An air compressor's cylinder block is bolted to the top of its crankcase, and this part seals the joint against splashed oil.

Requirements, measured from the centre of the crankcase's top face:

- The crankcase face is about 200 × 240 mm, with an opening of 140 × 212 mm and 14 mm corner radii.
- The block's foot covers 198 mm across and at least 234 mm lengthwise. Both cylinders open into the crankcase opening.
- Six M10 bolts pass at 86 mm to each side, at +100, −44 and −100 mm lengthwise.
- The gap between piston and valve plate is 0.5 mm plus this part's thickness, and must stay between 0.8 and 2 mm.
- The joint sees hot oil and almost no pressure.
- 1,000 are needed a year.

The joint holds back oil, not compressed air, so a plain flat sheet is enough. I use 1 mm card, cut in one stroke on a steel-rule die. At that thickness the piston gap is 1.5 mm, in the upper half of its range, so some settling under the bolts does no harm.

One window of 140 × 212 mm matches the crankcase opening. A strip between the cylinders would seal nothing, since both share the crankcase, and it could break off into the oil.

The outline is 198 × 238 mm with 12 mm corners. That leaves 29 mm of sheet along the sides, where the bolts are, and 13 mm across the ends. The block's foot is slightly shorter toward its corners, so up to 2 mm of edge shows there. The bolt holes are 11 mm, so the M10 bolts pass freely.

CAD program (FreeCAD, mm):

```python
"""Base gasket. The centre of the crankcase's top face is at (0, -18, 0), with y lengthwise."""

import FreeCAD as App
import Part
from FreeCAD import Vector

M10_CLEAR = 11
GASKET = 1
CASE_Y = -18
CASE_W = 200
CASE_L = 240
CASE_MOUTH = (140, 212)
BLOCK_BOLTS = [(x, y) for x in (-86, 86) for y in (82, -62, -118)]


def rounded_plate(width, length, radius):
    plate = Part.makeBox(width, length, GASKET, Vector(-width / 2, CASE_Y - length / 2, 0))
    uprights = [e for e in plate.Edges if e.BoundBox.ZLength > GASKET / 2]
    return plate.makeFillet(radius, uprights)


mouth = rounded_plate(*CASE_MOUTH, 14)
bolt_holes = [
    Part.makeCylinder(M10_CLEAR / 2, GASKET, Vector(x, y, 0)) for x, y in BLOCK_BOLTS
]

gasket = rounded_plate(CASE_W - 2, CASE_L - 2, 12).cut([mouth] + bolt_holes)

result = gasket
Part.show(result)
```
